Each lift motor of our drone has to sit on top of a 20 mm round arm, and this part goes between the two.

The motor is 58 mm across and turns on its outside, starting 6 mm above its base. The base takes four M3 screws on a 25 mm circle, with threads 5 mm deep, and has a 10 mm opening in the middle. The motor pulls up with 44 N at most and twists with 1.05 N·m.

Two clamps grip the arm under each motor. Each is 8 mm thick along the arm and 36 mm wide, and its flat top is 12.5 mm above the arm's centre. Each has a hole for an M3 bolt 14 mm either side of the arm. The clamps can stand anywhere along it. The bolts go in from above, with heads 5.5 mm across. We'll use 20 a year, in the open air.

Everything it joins is flat, so a laser-cut plate is enough: 2 mm aluminium 6061, tumbled and anodised.

The motor's turning shell sets the length. With the clamps 30 mm either side of the motor's centre, each bolt is 33.1 mm out, and its head clears the 29 mm radius of the shell by about 1.4 mm. Closer in, the heads would sit under the rim. The plate is 70 x 40 mm, which covers both clamps with a small margin all round.

As a beam over 60 mm, 44 N gives 660 N·mm. Through the middle, with the 10 mm hole taken out, the section modulus is 20 mm³, so the stress is 33 MPa.

The motor's screws come from below. There is 2.5 mm between plate and arm, so I use low button heads, 1.65 mm high. An M3 x 6 screw then has 4 mm of thread in the motor. The middle hole matches the opening in the motor's base.

CAD program (FreeCAD, mm):

```python
"""Motor plate."""

import math

import FreeCAD as App
import Part
from FreeCAD import Vector

M3_CLEAR = 3.4
CLAMP_X = 30
CLAMP_BOLT = 14
MOTOR_PLATE = (70, 40, 2)
MOTOR_CIRCLE = 25


def grid(x, y):
    return [(i * x / 2, j * y / 2) for i in (-1, 1) for j in (-1, 1)]


CLAMP_BOLTS = grid(2 * CLAMP_X, 2 * CLAMP_BOLT)
MOTOR_SCREWS = grid(*[MOTOR_CIRCLE / math.sqrt(2)] * 2)


def make_mount_plate(size, motor):
    piece = Part.makeBox(*size, Vector(-size[0] / 2, -size[1] / 2, 0))
    corners = [e for e in piece.Edges if e.BoundBox.ZLength > size[2] / 2]
    piece = piece.makeFillet(4, corners)
    holes = [
        Part.makeCylinder(M3_CLEAR / 2, size[2] + 2, Vector(x, y, -1))
        for x, y in CLAMP_BOLTS + MOTOR_SCREWS * motor
    ]
    if motor:
        holes.append(Part.makeCylinder(5, size[2] + 2, Vector(0, 0, -1)))
    return piece.cut(holes)


result = make_mount_plate(MOTOR_PLATE, True)
Part.show(result)
```
